Design the plate that closes the outer side of a pivot block on an exhibition rover and keeps the pivot's bearing in. Visitors see it from a metre away, and it should hide the edges of the block.

The block's face is 102 mm long and 83 high; measure from the pivot axis at that face. A round boss, 36 mm across, stands 3 mm out of it. The bearing's 28 mm outer ring ends flush with the boss. Its inner ring, 19.2 mm across, turns with an 18 mm axle collar that passes outward. Two M3 threads lie 23 mm fore and aft of the axis and 4 below it. The suspension arm sweeps past 6 mm out from the block's face, so nothing may reach that far. A knock on a wheel pushes the bearing outward with 60 N. Dry dust; ten a year.

With 6 mm to the moving arm, I make the plate 5 mm thick and keep 1 mm clear. It is 106 mm long, so it overlaps the block by 2 mm at each end, and 83 high.

A recess 36.5 mm across and 3 deep drops over the boss. Its floor then lies against the bearing's outer ring. The 24 mm hole leaves 2 mm of cover over the ring all round and clears the turning inner ring and collar. The two M3 screws are countersunk, so no head stands in the arm's way, and each holds 30 N.

PETG is tough enough and comes in many colours. It is printed face up, with support only in the recess. The face has 23 shallow grooves, 0.8 mm deep; over the boss they leave 1.2 mm of wall.

The part in CadQuery (millimetres):

```python
"""Side cover."""

import cadquery as cq

RAIL = 20
FRAME_H = 123
RAIL_Z = (FRAME_H - RAIL) / 2
IN_Z = RAIL_Z - RAIL / 2
COVER_L = 106
COVER_T = 5
COVER_RIBS = 23
COVER_SCREWS = [(-23, -4), (23, -4)]
ROCKER_BEARING_OUTSIDE = 28  # 6902
SHOULDER = 4
BLOCK_BOSS_D = 36
BLOCK_BOSS = 3


def countersunk_holes(part, plane, points, d):
    """For ISO 10642 screws of thread d."""
    hole = {3: 3.4, 4: 4.5}[d]
    return part.copyWorkplane(plane).pushPoints(points).cskHole(hole, 2.24 * d, 90)


def make_side_cover():
    """Ribbed plate on the side block; it holds the outer bearing in."""
    height, pitch = 2 * IN_Z, (2 * IN_Z - 2) / COVER_RIBS
    outer = cq.Workplane("ZX", origin=(0, COVER_T, 0))

    part = (
        cq.Workplane("XY")
        .box(COVER_L, COVER_T, height, centered=(True, False, True))
        .faces(">Y")
        .edges("|Z")
        .chamfer(1)
    )

    groove = [(0, -1), (0, 1), (-0.8, 0.4), (-0.8, -0.4), (0, -1)]
    grooves = (
        cq.Workplane("YZ", origin=(0, COVER_T, 0))
        .placeSketch(cq.Sketch().rarray(1, pitch, 1, COVER_RIBS).polygon(groove))
        .extrude(COVER_L / 2 - 2, both=True)
    )
    part = part.cut(grooves)

    part = part.copyWorkplane(outer).hole(ROCKER_BEARING_OUTSIDE - SHOULDER)
    part = (
        part.copyWorkplane(cq.Workplane("XZ"))
        .hole(BLOCK_BOSS_D + 0.5, BLOCK_BOSS)
        .faces("<Y")
        .edges("%CIRCLE")
        .chamfer(0.4)
    )
    return countersunk_holes(part, outer, [(z, x) for x, z in COVER_SCREWS], 3)


result = make_side_cover()
```
